- Common base for a cell sorter's optics: three beams must stay on a 0.25 mm channel.
- Datum, mm: falling stream x=y=0; top face z=0.
- On top, with M4 threads in their feet: launch block (−648,±30); prism mount (−498,30), (−462,30); lens mount (−94,±34); scatter mount (56,±9); camera (−51.6,−36.1), (−67.2,−47); strobe (52.4,36.7).
- On top, with M4 screws from above: flow cell (±15.5,33), with 3 mm dowels (±15.5,23); beam covers at x −616, −420, −340, −144, y ±53; valve bracket (48,−48), (68,−48); earth wire (30,60), on a toothed washer that cuts through the plate's coat.
- Shutter spring, 8 mm across: (−85.65,0), foot at z −2.
- Below: 2.2 kg sort block, touching from x −55 to 55, y −25 to 52. M5 screws (±38,8); it shifts 2 mm either way along x.
- M6 rubber isolators below: (−610,0), (−316,−25), (94,−42), (94,50).
- Room: x −740 to 140, y −70 to 80.
- Indoors, saline splashes; 200 yearly.

Everything from launch block to flow cell must keep its place, so I put it on one piece: a 766 x 130 x 12 mm aluminium plate, milled from both faces and black anodised against stray reflections.

**Stiffness.** Taken as a beam between the isolators at x −316 and 94, the plate sags under the sort block by 22 x 94² x 316² / (3 x 69,000 x 18,720 x 410) = 0.012 mm. That load is steady, so alignment takes it out.

**Holes.**
- Mounts with threaded feet are screwed from below. The heads sink into 8 mm counterbores, 5 mm deep, because three of them overlap the sort block's top.
- The flow cell has two dowel holes, so it returns to its place after service. Its M4 threads open upward.
- The sort block hangs in slots of 10 x 5.5 mm, which let an M5 screw move 2.5 mm either way to centre the stream.
- A 10 mm hole lets the stream through.
- A 9 mm recess, 2 mm deep, keeps the shutter spring's foot in place.

CAD program (FreeCAD, mm):

```python
"""Optical plate."""

import math

import FreeCAD as App
import Part
from FreeCAD import Vector

PLATE_T = 12
PLATE_X0, PLATE_X1, PLATE_Y0, PLATE_Y1 = -656, 110, -60, 70
ISOLATORS = [(-610, 0), (-316, -25), (94, -42), (94, 50)]
SHROUD_L = 276
SHROUD_W = 45
SHROUD_SCREWS = [(x, s * (SHROUD_W + 8)) for x in (40, SHROUD_L - 40) for s in (-1, 1)]
LENS_X = PLATE_X0 + 2 * SHROUD_L
LENS_T = 20
SCATTER_X = 48
PRISM_X = -480
LAUNCH_SCREWS, LENS_SCREWS = [(8, s * 30) for s in (-1, 1)], [(LENS_T / 2, s * 34) for s in (-1, 1)]
PRISM_SCREWS = [(s * 18, 30) for s in (-1, 1)]
CELL_SCREWS, CELL_PINS = ([(s * 15.5, y) for s in (-1, 1)] for y in (33, 23))
SCATTER_SCREWS, BLOCK_SCREWS = [(8, s * 9) for s in (-1, 1)], [(s * 38, 8) for s in (-1, 1)]
BRACKET_SCREWS = [(48, -48), (68, -48)]
BOND_AT = (30, 60)
VIEW = 35
CAMERA_R = 55
STROBE_R = 64
CAMERA_SCREWS = (8, 27)
SHUTTER_T = 3
SPRING_SEAT = 2
SHUTTER_X = LENS_T - SHUTTER_T / 2 - 0.15


def bore(solid, places, d, depth, z=-PLATE_T):
    """Cut round holes that start at height z and go up by depth."""
    return solid.cut([Part.makeCylinder(d / 2, depth, Vector(x, y, z)) for x, y in places])


def on_view(r):
    """The point at distance r along the viewing axis."""
    a = math.radians(VIEW)
    return (r * math.cos(a), r * math.sin(a))


def slot(x, y, length, width):
    """A slot along x, through the plate."""
    r = width / 2
    h = length / 2 - r
    a, b = Vector(x - h, y - r, -PLATE_T), Vector(x + h, y - r, -PLATE_T)
    c, d = Vector(x + h, y + r, -PLATE_T), Vector(x - h, y + r, -PLATE_T)
    wire = Part.Wire([
        Part.LineSegment(a, b).toShape(),
        Part.Arc(b, Vector(x + h + r, y, -PLATE_T), c).toShape(),
        Part.LineSegment(c, d).toShape(),
        Part.Arc(d, Vector(x - h - r, y, -PLATE_T), a).toShape(),
    ])
    return Part.Face(wire).extrude(Vector(0, 0, PLATE_T))


CAMERA_FEET = [on_view(-CAMERA_R - x) for x in CAMERA_SCREWS]
STROBE = on_view(STROBE_R)

under = [(x + u, v) for x, screws in ((PLATE_X0, LAUNCH_SCREWS), (PRISM_X, PRISM_SCREWS), (LENS_X, LENS_SCREWS), (SCATTER_X, SCATTER_SCREWS)) for u, v in screws]
under += CAMERA_FEET + [STROBE]
shroud = [(PLATE_X0 + k * SHROUD_L + x, y) for k in (0, 1) for x, y in SHROUD_SCREWS]

plate = Part.makeBox(PLATE_X1 - PLATE_X0, PLATE_Y1 - PLATE_Y0, PLATE_T, Vector(PLATE_X0, PLATE_Y0, -PLATE_T))
plate = bore(plate, under, 4.5, PLATE_T)
plate = bore(plate, under, 8, 5)
plate = bore(plate, ISOLATORS, 6.6, PLATE_T)
plate = bore(plate, [(0, 0)], 10, PLATE_T)  # the stream falls through
plate = bore(plate, [(LENS_X + SHUTTER_X, 0)], 9, SPRING_SEAT, -SPRING_SEAT)
plate = bore(plate, CELL_PINS, 3, PLATE_T)
plate = bore(plate, CELL_SCREWS + BRACKET_SCREWS + [BOND_AT] + shroud, 4, PLATE_T)
plate = plate.cut([slot(x, y, 10, 5.5) for x, y in BLOCK_SCREWS])  # the sort block is nudged sideways to centre the stream

result = plate
Part.show(result)
```
